Two sealed tube floats on the sides of an underwater vehicle need their ends closed for good, which takes 100 closures a year. Each float is an aluminium tube of 88.9 mm outside diameter with a 3 mm wall, its ends bored to 83.2 mm for a depth of 21 mm, and nothing but air inside. The sea presses with 3.0 MPa at working depth, and 4.5 is the design figure; the ends stick out where ropes and dock walls rub past, and every gram saved is lift gained.

Since nobody will open the float again, I glue the closure in and leave out O-rings and screws. It is turned from 6061, like the tube, so the joint has no galvanic couple.

Pressure pushes the head against the tube's end with 28 kN at the design figure. The bored end has 770 mm² of metal, so it sees 36 MPa, and the glue has only to seal. The spigot is 20 mm long and 83.1 mm in diameter, which leaves 0.05 mm all round for the adhesive. Its end is chamfered to start it in the bore.

The plug is hollowed from inside to 74 mm, leaving a floor of 8 mm. Simply held at its edge, that floor sees 1.24 × 4.5 × (37/8)² = 119 MPa, against some 275 for the alloy.

The 14 mm head is flush with the tube and has a 10 mm radius, so that ropes slide off it.

The part in build123d (millimetres):

```python
"""Float plug."""

from build123d import *

FLOAT_D = 88.9
PLUG_HEAD = 14
PLUG_SPIGOT = 20
PLUG_BORE = 83.2
PLUG_HOLLOW, PLUG_FLOOR = 74, 8
CUT = Mode.SUBTRACT


def profile(points, plane=Plane.XY):
    """A sketch through the corners (u, v) or (u, v, radius)."""
    with BuildSketch(plane) as sketch:
        Polygon(*[p[:2] for p in points], align=None)
        for u, v, *radius in points:
            if radius:
                fillet(sketch.vertices().sort_by_distance((u, v))[0], radius[0])
    return sketch.sketch


def turn(points, mode=Mode.ADD):
    """Revolves the outline (radius, z), closed along the axis."""
    revolve(profile([(0, points[0][1]), *points, (0, points[-1][1])], Plane.XZ), Axis.Z, mode=mode)


PLUG_R = PLUG_BORE / 2 - 0.05
FLOAT_PLUG = [(FLOAT_D / 2, -PLUG_HEAD, 10), (FLOAT_D / 2, 0), (PLUG_R, 0), (PLUG_R, PLUG_SPIGOT - 1), (PLUG_R - 1, PLUG_SPIGOT)]
FLOAT_PLUG_HOLLOW = [(PLUG_HOLLOW / 2, PLUG_FLOOR - PLUG_HEAD), (PLUG_HOLLOW / 2, PLUG_SPIGOT)]

with BuildPart() as part:
    turn(FLOAT_PLUG)
    turn(FLOAT_PLUG_HOLLOW, CUT)

result = part.part
```
